- This part joins a chest terminal's bracket to the welded steel column of a reception robot.
- Datum: the column's top face and its middle plane.
- Column: two upright 20 mm square tubes centred 45 mm to each side. They end under a 5 mm top plate, 124 mm wide. The fronts of tubes and plate lie in one plane.
- Bracket: lies against the front and has four M5 nuts, 22 mm to each side, 49 mm above and 87 mm below the datum. The screws come from behind.
- Four cables of 3.5 to 5 mm pass from terminal to column in one bunch, 29 mm below the datum.
- Worst load: 200 N downward, 162 mm ahead of the bracket's seat.
- Indoors, dry; 400 needed a year.

The upper screws lie above the column, so the plate has to stand up past it as a cantilever. The load makes 200 × 0.162 = 32 N·m, which the screw rows take over 136 mm: 238 N on the upper pair. At the top plate's weld, 49 mm lower, that is 11.7 N·m.

A flat laser-cut plate of 4 mm S235, 98 mm wide, has 261 mm³ there and sees 45 MPa. Mild steel also welds straight to the tubes and is powder coated with them.

At 98 mm wide, the plate's edges stop 6 mm short of the tubes' outer sides, which leaves a ledge for the weld. It is 160 mm high, so each screw row has 12 mm of metal beyond it. The screw holes are 5.5 mm. A 24 mm hole takes the cables with a rubber grommet, between the tubes where the plate is backed on both sides.

The model, in build123d:

```python
"""Mount plate.

Drawn flat: x runs from the column's middle plane, y is the height above the floor, with the column's top face at y = 1053, and the face at z = 0 lies on the column.
Where the bracket and its screws are worked out, z is that height and y points to the robot's back.
"""

import math
from build123d import *

LIP_FRONT = -76
TERMINAL_AT, TERMINAL_LEAN = (0, -238, 900), 10
HUMP_D = 34
VESA_V = 160
ARM_H = 100
ARM_FLANGE = 26
ARM_SCREW = 22
PLATE_T = 4
MOUNT_W, MOUNT_Z, MOUNT_HOLE, MOUNT_WAY = 98, (954, 1114), 1024, 24
TERMINAL = Location(TERMINAL_AT, (90 - TERMINAL_LEAN, 0, 0))


def arm_corner(up):
    """y and z where the upper (1) or lower (-1) leg of the terminal's bracket leaves the terminal, and where it meets the column."""
    start = (TERMINAL * Pos(0, VESA_V + up * ARM_H / 2, -HUMP_D)).position
    return (start.Y, start.Z), (LIP_FRONT, start.Z - (LIP_FRONT - start.Y) * math.tan(math.radians(TERMINAL_LEAN)))


ARM_SCREWS = [(sx * ARM_SCREW, round(arm_corner(up)[1][1] + up * (ARM_FLANGE - 9))) for sx in (-1, 1) for up in (-1, 1)]  # x, z

low, high = MOUNT_Z
with BuildPart() as part:
    with BuildSketch():
        with Locations((0, (low + high) / 2)):
            RectangleRounded(MOUNT_W, high - low, 6)
        with Locations(*ARM_SCREWS):
            Circle(5.5 / 2, mode=Mode.SUBTRACT)
        with Locations((0, MOUNT_HOLE)):
            Circle(MOUNT_WAY / 2, mode=Mode.SUBTRACT)
    extrude(amount=PLATE_T)

result = part.part
```
